A small forewing crosses two booms of an electric aircraft and is bolted down at four points. At each, an M16 bolt 150 mm long drops in from above and screws into a 40 mm thick tapped bar in the boom. Design what stands between the bolt's head and that bar. With the bar's top on the bolt's axis as datum, a rib's upright web, 2.5 mm thick, stands 20 mm to one side, and the piece is also bonded to it. The rib can take M6 screws, 20 mm long with a 1.6 mm washer, around 100 mm up. The forewing's lower skin, about 67 mm up, has an opening round the bolt's axis, 52 mm along the web and 42 mm across. The forewing's upper skin is about 150 mm up. Lift pulls up to 2 kN at each point, and the bolt is tightened to about 40 kN. The forewing's bond to the boom takes the pitching moment. We build 200 a year.

The bolt's clamp is twenty times the lift, so it must pass through solid metal and never squeeze the forewing's skins. That makes this a column: 50 by 40 mm and 120 high, with a 17 mm hole down its middle. The bolt then has 30 mm of thread in the bar, and its head stays under the upper skin.

Under the head, 40 kN on 225 mm² is 177 MPa. 6061-T6 yields at about 275, so the dearer 7075 isn't needed. The block is sawn from bar, drilled in a jig and anodised.

Two M6 threads, 34 mm apart and 102 mm up, hold it to the rib. If the bond failed, each would carry 1 kN of lift and bear on the web with about 67 MPa. They are threaded 18 mm deep for the 16 mm of screw that arrives.

The part in CadQuery (millimetres):

```python
"""Canard hardpoint."""

import cadquery as cq

CANARD_BLOCK = (50, 40, 120)
CANARD_SCREW = (17, 102)
TAP_DRILL = {3: 2.5, 4: 3.3, 5: 4.2, 6: 5, 8: 6.8, 10: 8.5, 12: 10.2, 16: 14}
CLEARANCE = {3: 3.2, 4: 4.5, 5: 5.5, 6: 6.6, 8: 8.5, 10: 10.5, 12: 13, 16: 17}


def make_canard_hardpoint():
    return (
        cq.Workplane("XY")
        .box(*CANARD_BLOCK, centered=(True, True, False))
        .faces(">Z")
        .workplane(origin=(0, 0, CANARD_BLOCK[2]))
        .hole(CLEARANCE[16])
        .faces("<Y")
        .workplane(origin=(0, -CANARD_BLOCK[1] / 2, CANARD_SCREW[1]))
        .pushPoints([(way * CANARD_SCREW[0], 0) for way in (-1, 1)])
        .cboreHole(TAP_DRILL[6], 6, 18, 23)
    )


result = make_canard_hardpoint()
```
